This is the elbow of a welding robot: it turns on the third axis, carries the forearm's roll drive and lets the motor cables through, and must be light. From the third axis (x forward, y left, z up), a reducer's output sits on a 94 mm pilot at y = −7 with twelve M8 on 64 mm, a 3 mm steel ring under their heads and its 133 mm case turning beside it, and the motor on an 80 mm pilot at y = 25 with four M6 on 100 mm; the roll reducer sits at x = 165, z = 200 on a 130 mm pilot with eight M5 on 146 mm, its belt motor lies at y = 110, z = 104, and a wire feeder hangs on four M6 at x = −80, y = −16 and 12, z = 34 and 62. As the elbow turns from 85 degrees down to 150 up, a 16 mm stop pin sweeps at 88 mm radius with its tip at y = −40, the drives peak at 612 and 96 N m, and 2,000 are needed yearly.

Two drives at right angles, a belt and a cable way ask for a hollow body with many seats, and the arm below has to swing it. I cast it in A356, in sand round one core, then machine the seats. At 2,000 a year a sand core forms the connected rooms more simply than a metal mould could.

The third axis gets a short barrel with a 14 mm wall between reducer and motor. Its twelve screws must pass 612 / 0.032 = 19 kN by friction, or 1.6 kN each. At a friction of 0.12 that takes 13 kN of preload; they are tightened to 30 kN, which the steel ring spreads over the aluminium. The case turns in a 138 mm bore.

The roll drive sits in a second barrel, 182 mm across, with 7 mm of wall round its room and 16 mm at the front, where the M5 threads are. A round lobe encloses the belt down to its motor, and a 30 mm window in it shows the belt. A web joins the barrels, sweeping up on a 16 mm radius.

The stop pin runs in a groove 22 mm wide and 6 mm deep, which leaves 1 mm past its tip.

The part in CadQuery (millimetres):

```python
"""Elbow housing."""

import cadquery as cq
from math import acos, atan2, copysign, cos, degrees, dist, pi, radians, sin, sqrt, tan

ELBOW_RISE = 200  # J3 to the J4 line
DRAFT = 1.5
STOCK = 2.5  # on machined faces of castings
PITCH = {4: 0.7, 5: 0.8, 6: 1, 20: 1.5}  # M20 is a cable gland's fine thread
CLEAR = {5: 5.5, 8: 9}
DRILL_POINT = 140
ZERO_PIN = 6  # at an axis's zero, a gauge pin slides through a reamed hole in each of its two links


def polar(r, angle, centre=(0, 0)):
    return centre[0] + r * cos(radians(angle)), centre[1] + r * sin(radians(angle))


def ring(circle, count, first=0, centre=(0, 0)):
    return [polar(circle / 2, first + 360 * k / count, centre) for k in range(count)]


def grid(us, vs):
    return [(u, v) for u in us for v in vs]


def point(side, at, level):
    """A place given on the two other axes, (y, z), (x, z) or (x, y), at a level along the axis that side names."""
    k = "XYZ".index(side[-1])
    return cq.Vector(*at[:k], level, *at[k:2])


def facing(side, at=(0, 0), level=0):
    """The plane at that place whose z looks toward side."""
    return cq.Plane(point(side, at, level), point(side, (1, 0), 0), point(side, (0, 0), -1 if "-" in side else 1))


def corners(*points):
    """An outline as circles (u, v, r), from its corners (u, v, r) in anticlockwise order. A hollow corner's r comes out negative."""
    circles = []
    for a, (u, v, r), b in zip(points[-1:] + points[:-1], points, points[1:] + points[:1]):
        before, after = atan2(v - a[1], u - a[0]), atan2(b[1] - v, b[0] - u)
        turn = (after - before + pi) % (2 * pi) - pi
        r = copysign(r, turn)
        circles.append((*polar(r / cos(turn / 2), degrees(before + turn / 2) + 90, (u, v)), r))
    return circles


def oblong(u0, u1, v0, v1, r):
    return [(u0 + r, v0 + r, r), (u1 - r, v0 + r, r), (u1 - r, v1 - r, r), (u0 + r, v1 - r, r)]


def inset(circles, by):
    return [(u, v, r - by) for u, v, r in circles]


def arcs(circles):
    """Start, middle and end of each circle's arc, where straight lines touch its neighbours."""
    normals = [degrees(atan2(b[1] - a[1], b[0] - a[0]) - acos((a[2] - b[2]) / dist(a[:2], b[:2]))) for a, b in zip(circles, circles[1:] + circles[:1])]
    for (u, v, r), first, last in zip(circles, normals[-1:] + normals[:-1], normals):
        sweep = (last - first) % 360 if r > 0 else -((first - last) % 360)
        yield [polar(r, first + sweep * share, (u, v)) for share in (0, 0.5, 1)]


def outline(side, circles, level):
    """The edges of an outline: each arc, then the line to the next one."""
    if len(circles) == 1:
        return [cq.Edge.makeCircle(circles[0][2], point(side, circles[0], level), point(side, (0, 0), 1))]
    spans = [[point(side, p, level) for p in arc] for arc in arcs(circles)]
    return [edge for a, b in zip(spans, spans[1:] + spans[:1]) for edge in (cq.Edge.makeThreePointArc(*a), cq.Edge.makeLine(a[2], b[0]))]


def drafted(side, circles, start, end, draft):
    """A solid that narrows from start to end, with flat and conical walls."""
    height = abs(end - start)
    by = height * tan(radians(draft))
    if len(circles) == 1:
        r = circles[0][2]
        return cq.Solid.makeCone(r, r - by, height, point(side, circles[0], start), point(side, (0, 0), copysign(1, end - start)))
    near, far = outline(side, circles, start), outline(side, inset(circles, by), end)
    faces = [cq.Face.makeFromWires(cq.Wire.assembleEdges(edges)) for edges in (near, far)]
    axis = point(side, (1, 0), 0).cross(point(side, (0, 1), 0))
    for circle, arc, far_arc in zip(circles, near[::2], far[::2]):
        r = circle[2]
        centre, far_centre = point(side, circle, start), point(side, circle, end)
        section = cq.Wire.makePolygon([centre, arc.startPoint(), far_arc.startPoint(), far_centre], close=True)
        wedge = cq.Solid.revolve(section, [], degrees(arc.Length() / abs(r)), centre, centre + axis * copysign(1, r))
        faces.append(cq.Workplane(obj=wedge).faces("%CONE").val())
    for line, far_line in zip(near[1::2], far[1::2]):
        wall = [line.startPoint(), line.endPoint(), far_line.endPoint(), far_line.startPoint()]
        faces.append(cq.Face.makeFromWires(cq.Wire.makePolygon(wall, close=True)))
    return cq.Solid.makeSolid(cq.Shell.makeShell(faces))


def pad(side, circles, start, end, edge=0, draft=0):
    """Extrudes an outline along an axis, with draft, and rounds its far edge."""
    if draft:
        solid = drafted(side, circles, start, end, draft)
    else:
        wire = cq.Wire.assembleEdges(outline(side, circles, start))
        solid = cq.Solid.extrudeLinear(wire, [], point(side, (0, 0), end - start))
    feature = cq.Workplane(obj=solid)
    if edge:
        feature = feature.faces("<>"[end > start] + side[-1]).edges().fillet(edge)
    return feature


def slab(circles, right, left, edge=0):
    """A cast shape, drawn both ways from the parting at y = 0."""
    first, *rest = [pad("Y", circles, 0, end, edge, DRAFT) for end in (right, left) if end]
    return first.union(rest[0]) if rest else first


def turned(profile, side="Z", at=(0, 0)):
    """Revolves a profile of (radius, level) about an axis; a third number rounds that corner."""
    plane = facing(side, at)
    half = cq.Sketch().polygon([p[:2] for p in [*profile, profile[0]]])
    for r, level, radius in [p for p in profile if len(p) == 3]:
        half = half.reset().vertices(cq.selectors.NearestToPointSelector((r, level, 0))).fillet(radius)
    half = half.reset()
    return cq.Workplane(cq.Plane(plane.origin, plane.xDir, -plane.yDir)).placeSketch(half).revolve(360, (0, 0, 0), (0, 1, 0))


def hole(kind, d, depth, lead=0):
    """The tool of a hole down from the origin, with a chamfer at the mouth."""
    r = d / 2
    points = [(0, 0), (r + lead, 0), (r, -lead), (r, -depth)]
    if kind in ("bore", "spot"):
        points.append((0, -depth))
    else:
        # Diameter and full depth of the drilled hole
        drill, deep = d, depth
        if kind == "tap":
            drill, deep = round(d - PITCH[d], 1), depth + 2 * PITCH[d]
        elif kind == "ream":
            drill, deep = round(d - 0.2, 1), depth + 1
        points += [(drill / 2, -depth), (drill / 2, -deep), (0, -deep - drill / 2 / tan(radians(DRILL_POINT / 2)))]
    return turned(list(dict.fromkeys(points)))


def machine(part, cuts):
    """Machined features (name, kind, side, at, d, top, floor, lead), cut from side between the levels top and floor.
    kind: "face" and "pocket" (at is an outline, d the cutter); "bore", "spot", "drill", "ream" and "tap" (at lists the places)."""
    for name, kind, side, at, d, top, floor, *lead in cuts:
        if kind in ("face", "pocket"):
            part = part.cut(pad(side, at, floor, top))
            continue
        tool = hole(kind, d, abs(top - floor), *lead).val()
        tools = [tool.moved(cq.Location(facing(side, place, top))) for place in at]
        part = part.cut(cq.Compound.makeCompound(tools), clean=False)
    return part


J3_ZERO = (0, 84)
J4_ZERO = (0, 85)
J3_FACE = -7

# The J3 motor
MOTOR_SPIGOT, MOTOR_CIRCLE, MOTOR_SCREW = 80, 100, 6
MOTOR_FACE = J3_FACE + 32

# The J3 reducer
REDUCER_FLANGE, CARRIER, CARRIER_SCREW = 133, 94, 8
CARRIER_HOLES = ring(64, 12, 15)
WALL = J3_FACE + 14  # under the carrier's screws
SEAL_SEAT, SEAL_WIDTH = 35, 7

STOP_RADIUS, J3_STOP_SEAT = 88, -90  # its tip runs in a groove of the elbow housing
J3_STOP_LENGTH = 50
BELT_PITCH = 4.5
J4_BELT = (104, 30, 48)


def span(belt):
    """The centre distance at which a belt is taut."""
    length, small, large = (teeth * BELT_PITCH for teeth in belt)
    free = length - (small + large) / 2
    return (free + sqrt(free ** 2 - 2 * ((large - small) / pi) ** 2)) / 4


J4 = (0, ELBOW_RISE)
BARREL_FACE, BRACKET_FACE = -45, -80
ELBOW_REAR, ELBOW_FRONT, ELBOW_SIDE, ELBOW_TOP = 52, 165, -125, 303
LOBE_BEARING, LOBE_REAR, LOBE_SEAT = -41, 100, 102
LOBE = polar(span(J4_BELT), LOBE_BEARING, J4)  # the J4 motor's line
LOBE_SCREWS = [(-40, 0), (40, 0), (0, -40)]
BELT_WINDOW, WINDOW_CAP, WINDOW_SEAT = (127.5, LOBE[1]), 32, LOBE[0] + 36.5  # to lead the J4 belt onto its motor's pulley and see it track
GLAND, GLAND_SEAT = (54, 50), LOBE_REAR - 1  # the leads of the J3 and J4 motors leave here
ELBOW_WING = corners((88, 77, 16), (162, 77, 16), (162, 262, 16), (74, 262, 16), (54, 222, 16), (61, 120, 16))
WEB_THROAT = [(72, 122, 10), (44, 112, -16)]  # the web's top sweeps up into the J4 barrel, behind the wing
ELBOW_EARS = [(140, 266), (52, 172), (136, 73)]
ELBOW_LUGS = [[(*at, 9), (*polar(14, inward, at), 12)] for at, inward in zip(ELBOW_EARS, (-90, 0, 110))]
ELBOW_CLIP = (123, 104)
WALL_CLIP = (140, 134)
J4_PILOT, J4_SCREWS = 130, ring(146, 8, 22.5, J4)
REAR_SCREWS = ring(146, 4, 45, J4)
BRACKET_SCREWS = grid((-16, 12), (34, 62))
ELBOW_TOOLING = [(50, 285), (76, 54)]
J3_RANGE = (-85, 150)
STOP_ENDS = [polar(STOP_RADIUS, -90 - end) for end in J3_RANGE]  # the pin meets them 2 degrees past the range
STOP_GROOVE = [(0, 0, STOP_RADIUS + 10.5), (*STOP_ENDS[0], 11), (0, 0, 11.5 - STOP_RADIUS), (*STOP_ENDS[1], 11)]
ELBOW_CUTS = [
    ("tooling holes", "drill", "+X", ELBOW_TOOLING, 5, 163, 94),
    ("cover face", "face", "-Y", oblong(36, 170, 56, 284, 5), 80, ELBOW_SIDE - 4, ELBOW_SIDE),
    ("barrel face", "pocket", "-Y", [(0, 0, 80)], 20, BARREL_FACE - 4, BARREL_FACE),
    ("stop groove", "pocket", "-Y", STOP_GROOVE, 16, BARREL_FACE - 4, J3_STOP_SEAT + J3_STOP_LENGTH + 1),
    ("reducer room", "bore", "-Y", [(0, 0)], REDUCER_FLANGE + 5, BARREL_FACE, J3_FACE - 4, 1),
    ("carrier pilot H7", "bore", "-Y", [(0, 0)], CARRIER, J3_FACE - 4, J3_FACE, 0.5),
    ("motor face", "pocket", "+Y", [(0, 0, MOTOR_CIRCLE / 2 + 1.5 * MOTOR_SCREW)], 20, MOTOR_FACE + 4, MOTOR_FACE),
    ("motor pilot H7", "bore", "+Y", [(0, 0)], MOTOR_SPIGOT, MOTOR_FACE, WALL, 0.5),
    ("oil seal seat H8", "bore", "+Y", [(0, 0)], SEAL_SEAT, WALL, WALL - SEAL_WIDTH, 0.5),
    ("shaft passage", "bore", "+Y", [(0, 0)], SEAL_SEAT - 5, WALL - SEAL_WIDTH, J3_FACE - 1),
    ("carrier screws", "drill", "+Y", CARRIER_HOLES, CLEAR[CARRIER_SCREW], WALL, J3_FACE - 1),
    ("motor screws", "tap", "+Y", ring(MOTOR_CIRCLE, 4, 45), MOTOR_SCREW, MOTOR_FACE, MOTOR_FACE - 2 * MOTOR_SCREW),
    ("J3 zero pin hole", "ream", "-Y", [J3_ZERO], ZERO_PIN, BARREL_FACE - 3, BARREL_FACE + 8),
    ("cap seat H8", "bore", "+Y", [BELT_WINDOW], WINDOW_CAP, WINDOW_SEAT + 12, WINDOW_SEAT),
    ("belt window", "bore", "+Y", [BELT_WINDOW], WINDOW_CAP - 2, WINDOW_SEAT, WINDOW_SEAT - 10),
    ("cover screws", "tap", "-Y", ELBOW_EARS, 4, ELBOW_SIDE, ELBOW_SIDE + 10),
    ("conduit clip", "tap", "-Y", [ELBOW_CLIP], 5, ELBOW_SIDE, ELBOW_SIDE + 13),
    ("wall clip screw", "drill", "-Y", [WALL_CLIP], CLEAR[5], ELBOW_SIDE, ELBOW_SIDE + 13),
    ("J4 face", "face", "+X", [(*J4, 96)], 80, ELBOW_FRONT + 6, ELBOW_FRONT),
    ("J4 pilot H7", "bore", "+X", [J4], J4_PILOT, ELBOW_FRONT, 148, 0.5),
    ("J4 screws", "tap", "+X", J4_SCREWS, 5, ELBOW_FRONT, 147),
    ("tooling plugs", "tap", "+X", ELBOW_TOOLING, 6, 163, 151),
    ("J4 zero pin hole", "ream", "+X", [(0, ELBOW_RISE + J4_ZERO[1])], ZERO_PIN, ELBOW_FRONT, ELBOW_FRONT - 8),
    ("bracket face", "face", "-X", oblong(-55, 35, -10, 100, 5), 80, BRACKET_FACE - 5, BRACKET_FACE),
    ("rear face", "pocket", "-X", [(*J4, 84)], 20, ELBOW_REAR - 12, ELBOW_REAR),
    ("motor plate seat", "pocket", "-X", [(*LOBE, 52)], 20, LOBE_REAR - 6, LOBE_SEAT),
    ("pulley passage", "bore", "-X", [LOBE], 54, LOBE_SEAT, LOBE_REAR + 11),
    ("gland seat", "spot", "-X", [GLAND], 30, GLAND_SEAT - 6, GLAND_SEAT),
    ("bracket screws", "tap", "-X", BRACKET_SCREWS, 6, BRACKET_FACE, BRACKET_FACE + 14),
    ("rear cover screws", "tap", "-X", REAR_SCREWS, 5, ELBOW_REAR, ELBOW_REAR + 13),
    ("motor plate screws", "tap", "-X", [(LOBE[0] + y, LOBE[1] + z) for y, z in LOBE_SCREWS], 4, LOBE_SEAT, LOBE_REAR + 15),
    ("equipment pad", "face", "+Z", oblong(100, 170, -72, 64, 5), 80, ELBOW_TOP + 5, ELBOW_TOP),
    ("equipment screws", "tap", "+Z", grid((122, 150), (-46, 38)), 6, ELBOW_TOP, ELBOW_TOP - 12),
    ("cable gland", "tap", "-X", [GLAND], 20, GLAND_SEAT, GLAND_SEAT + 14),
]

lobe = pad("X", [(20, LOBE[1], 50), (*LOBE, 47), (*polar(30, LOBE_BEARING, J4), 52)], 80, 160, 16)  # round the J4 motor's pulley and belt
lobe = lobe.intersect(slab(oblong(LOBE_REAR - 6, 157, 0, 250, 8), 0, 170))

skin = (
    slab(ELBOW_WING, ELBOW_SIDE - STOCK, 54, 2)
    .union(turned([(0, ELBOW_REAR - 11), (91, ELBOW_REAR - STOCK, 6), (91, ELBOW_FRONT + STOCK, 6), (0, ELBOW_FRONT + 11)], "X", J4))
    .union(slab(corners((LOBE_REAR - 4, 10, 14), (150, 14, 14), (164, 40, 14), (160, 190, 14), (LOBE_REAR - 4, 190, 14)), -48.5, 98, 10))  # chin
    .union(lobe)
    .union(slab([(0, 0, 76), (120, 36, 20), (100, 80, 20), *WEB_THROAT, (-66, 71, 18), (-72, 24, 12)], BARREL_FACE - STOCK, MOTOR_FACE + STOCK, 3))  # J3 barrel and web
    .union(slab(oblong(110, 161, 240, ELBOW_TOP + 4, 6), -66, 58, 3))  # equipment pad
    .union(slab([(66, -40, 5), (76, -30, 5)], -20, 8, 2))  # pad for the zero mark
)
for lug in ELBOW_LUGS:
    skin = skin.union(slab(inset(lug, -1.5), ELBOW_SIDE - STOCK - 0.5, 0))
skin = skin.cut(pad("Y", [(0, 0, 37)], MOTOR_FACE + 4, WALL + STOCK, 3, 3))
skin = skin.cut(pad("Y", [(0, 0, 66.5)], BARREL_FACE - 4, J3_FACE - 4 - STOCK, 3, 3))

room = (
    slab(inset(ELBOW_WING, 6.5), ELBOW_SIDE + 11, 47, 4)
    .union(turned([(0, 14), (62, 18), (62, ELBOW_REAR + 11), (84, ELBOW_REAR + 11, 4), (84, 149, 4), (62, 149), (62, 198), (0, 202)], "X", J4))
    .union(pad("X", [(*J4, 48), (*LOBE, 33)], LOBE_REAR + 10, 145, 4))
    .union(slab(corners((LOBE_REAR + 7, 19, 8), (146, 22, 8), (156, 42, 8), (153, 110, 8), (LOBE_REAR + 11, 110, 8)), -40, 90, 4))
    .union(slab(corners((84, 4, 7), (125, 40, 8), (125, 104, 8), (82, 104, 8), (44, 70, 7)), -33, 17, 4))
    .union(slab(oblong(78, 146, 150, 242, 14), ELBOW_SIDE - 35, 0))
)

result = machine(skin.cut(room), ELBOW_CUTS)
```
